Pupils build on a small robot's back and hold the robot by it. This part sits on a flat plastic cover, 1.4 mm thick, with four 7.7 mm holes on a 16 mm square. From the square's middle the cover reaches 24.4 mm forward and 27.4 mm back. Toy-brick pins enter at the four holes: 4.8 mm, with a 6.2 x 0.8 mm collar, the lip latching 7 mm down. A 15 mm strap must hook in at the rear and catch the robot, 0.73 kg with its payload. In front, a cable leaves the cover's front wall by an opening that starts 4.4 mm below its top. The cable runs 5.7 to 6.7 mm below that top and crosses to the head, whose rear wall is 28.8 mm ahead of the middle; it needs shelter. Lamps below must show through. The payload is 100 g, and 3,000 are made a year.

Light must pass and pins and strap pull on it, so I mould it in smoky polycarbonate, which is tougher than the clear alternatives. Four 7.4 mm bosses go through the cover's holes, where they are glued. The pad stands 3.4 mm above the cover and the bosses reach 3.6 mm below its top, which together make the 7 mm that the pin's lip needs. The holes run right through.

Behind the cover the plate thickens to about 3.6 mm round a 19 x 6.4 mm window for the strap. Catching the loaded robot at three times its weight, 21.5 N, bends the rear bar by 21.5 x 19 / 4 = 102 N mm, or about 17 MPa. In front the plate runs on to 0.3 mm from the head, and shelters the cable from above. Two cheeks reach 8 mm down as a hood, 1.3 mm past the cable's underside, and cover its sides. At 5.2 mm they would end about 0.5 mm above the cable and leave its sides bare. The plate's edge has 1 degree of draft.

CAD program (CadQuery, mm):

```python
"""Top plate. x points to the rear from the middle of the four holes, z up; the cover's top is z = 42.8."""

import cadquery as cq

DRAFT = 1.0
SLIM_DRAFT = 0.6
COVER_TOP = 42.8
COVER_FRONT = -24.4
COVER_REAR = 27.4
TOP_FRONT, TOP_REAR, TOP_WIDE, TOP_LOW_END, TOP_HIGH_END = -28.5, 38.2, 25.4, 44.3, 45.7
TOP_PAD, TOP_PAD_HIGH, STUD_PITCH, STUD_HOLE, STUD_BOSS = 23.6, 46.2, 16.0, 4.8, 7.4
STUD_COLLAR, STUD_LATCH = (6.2, 0.8), 7.0  # toy-brick pin hole: the collar's recess, and the depth at which the pin's lip latches
LOOP_LOW, LOOP_WINDOW, LOOP_AT = 42.0, (6.4, 19.0), 32.2
HOOD_LOW, HOOD_CHEEK = 34.8, 1.9  # the cheeks end below the cable


def level(z, x=0):
    return cq.Workplane("XY", origin=(x, 0, z))


def under(z):
    """The level z, facing down, with X and Y as seen from below."""
    return cq.Workplane(cq.Plane((0, 0, z), (1, 0, 0), (0, 0, -1)))


def rectangle(x0, x1, y0, y1):
    return cq.Sketch().push([((x0 + x1) / 2, (y0 + y1) / 2)]).rect(x1 - x0, y1 - y0).reset()


half = TOP_WIDE / 2
plan = (
    rectangle(TOP_FRONT, TOP_REAR, -half, half)
    .vertices("<X").fillet(1.5).reset()
    .vertices(">X").fillet(5).reset()
)
slope = (
    cq.Workplane("XZ")
    .polyline([
        (TOP_FRONT - 1, TOP_LOW_END),
        (TOP_REAR + 1, TOP_HIGH_END),
        (TOP_REAR + 1, TOP_PAD_HIGH + 1),
        (TOP_FRONT - 1, TOP_PAD_HIGH + 1),
    ])
    .close()
    .extrude(TOP_WIDE, both=True)
)
plate = (
    level(COVER_TOP)
    .placeSketch(plan)
    .extrude(TOP_PAD_HIGH - COVER_TOP, taper=DRAFT)
    .cut(slope)
    .faces(">Z").edges().fillet(0.6)
)

pad = (
    level(COVER_TOP + 1)
    .placeSketch(cq.Sketch().rect(TOP_PAD, TOP_PAD).vertices().fillet(4).reset())
    .extrude(TOP_PAD_HIGH - COVER_TOP - 1, taper=3)
    .faces(">Z").edges().fillet(0.4)
)

loop = (
    under(COVER_TOP)
    .placeSketch(rectangle(COVER_REAR + 0.1, TOP_REAR, -half, half).vertices(">X").fillet(5).reset())
    .extrude(COVER_TOP - LOOP_LOW, taper=10)
)
window = (
    level(LOOP_LOW, LOOP_AT)
    .placeSketch(cq.Sketch().rect(*LOOP_WINDOW).vertices().fillet(2).reset())
    .extrude(TOP_PAD_HIGH - LOOP_LOW, taper=-2)
)

cheek = (
    under(COVER_TOP)
    .placeSketch(
        rectangle(TOP_FRONT, COVER_FRONT - 0.1, half - HOOD_CHEEK, half)
        .vertices("not (<X and >Y)").fillet(0.3).reset()
        .vertices("<X and >Y").fillet(1.5).reset()
    )
    .extrude(COVER_TOP - HOOD_LOW, taper=DRAFT)
)

# toy-brick pin holes on the 8 mm grid
bosses = (
    under(COVER_TOP)
    .rarray(STUD_PITCH, STUD_PITCH, 2, 2)
    .circle(STUD_BOSS / 2)
    .extrude(COVER_TOP - TOP_PAD_HIGH + STUD_LATCH, taper=DRAFT)
)
holes = (
    under(TOP_PAD_HIGH - STUD_COLLAR[1])
    .rarray(STUD_PITCH, STUD_PITCH, 2, 2)
    .circle(STUD_HOLE / 2)
    .extrude(STUD_LATCH - STUD_COLLAR[1], taper=-SLIM_DRAFT)
)
collars = (
    level(TOP_PAD_HIGH - STUD_COLLAR[1])
    .rarray(STUD_PITCH, STUD_PITCH, 2, 2)
    .circle(STUD_COLLAR[0] / 2)
    .extrude(STUD_COLLAR[1], taper=-DRAFT)
)

result = (
    plate.union(pad)
    .union(loop)
    .cut(window)
    .union(cheek)
    .union(cheek.mirror("XZ"))
    .union(bosses)
    .cut(holes)
    .cut(collars)
)
```
